- Carries an outrunner motor on the end of a multirotor arm. The same part also closes the underside of the mount. Datum: the motor's axis; x along the arm.
- Motor: four M3 screws on a 25 mm circle. Buyers may fit others, on circles up to 39 mm. The shaft's end may stand out below the motor.
- Supports: two clamp blocks, 5 mm thick along x and 37 mm wide, at x = -29 and +29. Each takes M3 screws at y = -15.5 and +15.5.
- The arm's surface lies 3.75 mm under this part.
- Load: 25 N of thrust and 0.5 N m of torque, with vibration.
- It must come off with a hexagon key in the field.
- 2,400 a year.

This is a short beam over two supports 58 mm apart. Thrust bends it with 25 x 58 / 4 = 363 N mm. In 2.5 mm phenolic laminate, with about 31 mm of width left beside the centre hole, that is 11 MPa, so sheet is enough and the part is simply routed.

Four diagonal slots, 3.2 mm wide, take M3 screws on any circle from 23 to 39 mm, so one plate suits the 25 mm motor and larger ones. A 9 mm centre hole clears the shaft's end.

The outline is 70 x 47 mm with 7 mm corners, which covers the clamp blocks and leaves an edge outside their screws. The sides draw in to about 40 mm at the middle in wide curves. Over each clamp there is a lens-shaped window, about 24 x 7 mm, which stops 1.8 mm short of the screw holes.

The plate is symmetric both ways, so it fits above or below and either way round.

The part in CadQuery (millimetres):

```python
"""Motor plate."""

import cadquery as cq

M3 = 3
CLEAR = {M3: 3.2}
MOTOR_SHEET, MOTOR_L, MOTOR_W, MOTOR_R = 2.5, 70, 47, 7
WAIST_L, WAIST_IN, WAIST_R = 28, 4.5, 25
MOTOR_HOLE_D, MOTOR_SLOT_R = 9, (11.5, 19.5)  # M3 on bolt circles of 23 to 39; a 4114 motor has 25
LENS_L, LENS_W, LENS_TIP_R, LENS_R = 34, 8.6, 1.6, 20  # to the sharp corners
CLAMP_X = 29
CLAMP_SCREW_Y = 15.5


def four_ways(quarter):
    """An outline that is symmetric about both axes, from its corners in the first quadrant."""
    half = quarter + [(-x, y) for x, y in reversed(quarter) if x]
    return half + [(x, -y) for x, y in reversed(half) if y]


MOTOR_OUTLINE = four_ways([(MOTOR_L / 2, MOTOR_W / 2), (WAIST_L / 2, MOTOR_W / 2), (0, MOTOR_W / 2 - WAIST_IN)])
LENS_OUTLINE = four_ways([(LENS_W / 2, 0), (0, LENS_L / 2)])

motor_sketch = (
    cq.Sketch()
    .polygon(MOTOR_OUTLINE + MOTOR_OUTLINE[:1])
    .vertices("<X or >X")
    .fillet(MOTOR_R)
    .reset()
    .vertices(cq.selectors.BoxSelector((-WAIST_L / 2 - 1, -MOTOR_W, -1), (WAIST_L / 2 + 1, MOTOR_W, 1)))
    .fillet(WAIST_R)
    .reset()
)
lens_sketch = (
    cq.Sketch()
    .polygon(LENS_OUTLINE + LENS_OUTLINE[:1])
    .vertices("<Y or >Y")
    .fillet(LENS_TIP_R)
    .reset()
    .vertices("<X or >X")
    .fillet(LENS_R)
    .reset()
)

plate = (
    cq.Workplane("XY")
    .placeSketch(motor_sketch)
    .extrude(MOTOR_SHEET)
    .circle(MOTOR_HOLE_D / 2)
    .cutThruAll()
    .polarArray(sum(MOTOR_SLOT_R) / 2, 45, 360, 4)
    .slot2D(MOTOR_SLOT_R[1] - MOTOR_SLOT_R[0] + CLEAR[M3], CLEAR[M3])
    .cutThruAll()
    .rarray(2 * CLAMP_X, 2 * CLAMP_SCREW_Y, 2, 2)
    .circle(CLEAR[M3] / 2)
    .cutThruAll()
)

lens = cq.Workplane("XY").placeSketch(lens_sketch).extrude(MOTOR_SHEET)
for x in (-CLAMP_X, CLAMP_X):
    plate = plate.cut(lens.translate((x, 0, 0)))

result = plate
```
